A sheet cover over the rear of a welding positioner needs support along its front edge, between side walls 1,160 mm apart. Taking the tilt axis as datum, the cover's underside is 75 mm above it, and its M6 screws lie 672 mm behind it, at -420, 0 and 420 mm sideways. The support also holds two cable clips on its front, 55 mm above the axis: one with an M5 screw at -430 and one with an M6 screw at +450 mm. The tilting cradle sweeps a radius of 545 mm about the axis, so everything must stay outside that. The cover weighs about 11 kg and each hanging cable pulls with less than 50 N. Sixty machines are built a year, with one support each.

Two faces are wanted at right angles, one under the cover and one for the clips. Rolled angle has both, so the rail is a sawn length of 40 x 40 x 6 mm S235, 1,160 mm long, welded between the walls.

Its upright leg faces forward 650 mm behind the axis, which leaves 105 mm for clips and cables before the cradle's sweep. The level leg points back under the cover, with its three M6 threads 22 mm behind the front face. The clip holes are tapped 20 mm down the upright leg, half way.

Strength decides nothing: half the cover and both cables, about 155 N at mid-span, give 155 x 1,160 / 4 / 2,320 = 19 MPa. The 6 mm wall is there for the threads.

CAD program (build123d, mm):

```python
"""Cover rail.

The origin is the middle of its upper front edge, 650 behind the tilt axis and 75 above it.
x points back, y down, and z sideways to the brief's negative side, so that the clip at -430 lies at z = 430.
"""

from build123d import *

HEAVY = 20
REAR_X = -970
WALL_OUT = 600
WALL_IN = WALL_OUT - HEAVY
RAIL_X, RAIL_LEG, RAIL_WALL = -650, 40, 6
RAIL_CLIPS, RAIL_CLIP_DROP = ((-430, 5), (450, 6)), 20  # y and thread of the clips from which the loops to the cradle hang
COVER_SCREW_Y = (-420, 0, 420)
COVER_SCREW_X = (REAR_X + 34, RAIL_X - 22)
DOWN = (Align.CENTER, Align.CENTER, Align.MAX)
CUT = Mode.SUBTRACT


def drill(points, d, top, depth, plane=Plane.XY):
    """Holes in the part that is being built, down from the height top of the plane."""
    with Locations(*[plane.location * Pos(x, y, top) for x, y in points]):
        Cylinder(d / 2, depth, align=DOWN, mode=CUT)


ALONG_X = Plane(origin=(0, 0, 0), x_dir=(0, 1, 0), z_dir=(1, 0, 0))  # points on it are (y, z)
ALONG_Y = Plane(origin=(0, 0, 0), x_dir=(0, 0, 1), z_dir=(0, 1, 0))  # points on it are (z, x)

with BuildPart() as rail:
    with BuildSketch():
        Rectangle(RAIL_LEG, RAIL_WALL, align=Align.MIN)
        Rectangle(RAIL_WALL, RAIL_LEG, align=Align.MIN)
    extrude(amount=WALL_IN, both=True)
    drill([(y, RAIL_X - COVER_SCREW_X[1]) for y in COVER_SCREW_Y], 6, RAIL_WALL, RAIL_WALL, ALONG_Y)
    for y, size in RAIL_CLIPS:
        drill([(RAIL_CLIP_DROP, -y)], size, RAIL_WALL, RAIL_WALL, ALONG_X)

result = rail.part
```
